In a meter socket, a moulded block carries four live jaws. You are designing the support that holds this block off the box's back.

Datum: the back's front face, and the socket's centre. The block's rear face is 56.5 mm off the back. A channel runs down it, 24.4 mm wide and 5 mm deep, to locate on your part, and one central M4 screw holds it from the front. The back has M4 threads at x 0, y ±59 mm. They must be reached from the front, and the block extends from y -50 to 52.5.

Live screw stacks, 13 mm across, stand behind the block at x ±36.5, y ±38; keep 12.7 mm from them. Plugging in the meter pushes 250 N toward the back; pulling it out takes 190 N. Damp air, earthed part, 20,000 a year.

The pull of 190 N decides the thickness. Each foot's screw holds 95 N, 29.5 mm out from the leg: 95 x 29.5 = 2,800 N·mm at the foot's bend. On a strip 24 x 3 mm that gives 78 MPa. At 1.5 mm it would be about 310 MPa, too much for this mild galvanised steel.

So the bridge is one 3 mm strip, bent four times in a progressive die into a hat. Its top stands 61.5 mm off the back and enters the channel with 0.2 mm of play each side, which stops the block turning. At 24 mm wide it stays 18 mm from the live stacks.

The feet reach to 68.5 mm, with their screws at 59 mm, just outside the block, where a driver reaches them. A collar drawn downward at the centre gives the M4 screw 4.5 mm of thread without a nut.

The part in build123d (millimetres):

```python
"""Bridge."""

from build123d import *

SHEET = 1.5  # the box's back; BLOCK_BACK counts from its rear face, the part's z from its front face
CLEAR = {4: 4.5, 5: 5.5}
COLLAR_H = 1.5  # tapped collars
CORNER = 1.5
BLOCK_BACK = 58
BRIDGE_W, BRIDGE_L, BRIDGE_SCREW = 24, 137, 59
BRIDGE_T = 3
BRIDGE_SPAN = 62
KEY_DEEP = 5
BRIDGE_H = BLOCK_BACK + KEY_DEEP - SHEET
SIDES = (-1, 1)
UP = (Align.CENTER, Align.CENTER, Align.MIN)
FLIP = Rot(180, 0, 0)
BRIDGE_COLLAR = Pos(0, 0, BRIDGE_H - BRIDGE_T) * FLIP


def tapped_collar(place, thread, t):
    with Locations(place):
        Cylinder((thread + t) / 2, COLLAR_H, align=UP)
        Cylinder(thread / 2, 2 * t, mode=Mode.SUBTRACT)


def strip(path, width, t=SHEET, radius=SHEET, corner=CORNER):
    """A bent strip, its width along x; path is the middle of the metal in y and z."""
    with BuildPart() as bent:
        with BuildSketch(Plane.YZ):
            with BuildLine():
                FilletPolyline(*path, radius=radius + t / 2)
            trace(line_width=t)
        extrude(amount=width / 2, both=True)
        if corner:
            ends = [Vector(s * width / 2, *end) for s in SIDES for end in (path[0], path[-1])]
            fillet([bent.edges().sort_by_distance(end)[0] for end in ends], corner)
    return bent.part


end, leg, low, high = BRIDGE_L / 2, (BRIDGE_SPAN - BRIDGE_T) / 2, BRIDGE_T / 2, BRIDGE_H - BRIDGE_T / 2
with BuildPart() as bridge:
    add(strip([(-end, low), (-leg, low), (-leg, high), (leg, high), (leg, low), (end, low)], BRIDGE_W, BRIDGE_T, BRIDGE_T))
    with GridLocations(0, 2 * BRIDGE_SCREW, 1, 2):
        Hole(CLEAR[4] / 2)
    tapped_collar(BRIDGE_COLLAR, 4, BRIDGE_T)

result = bridge.part
```
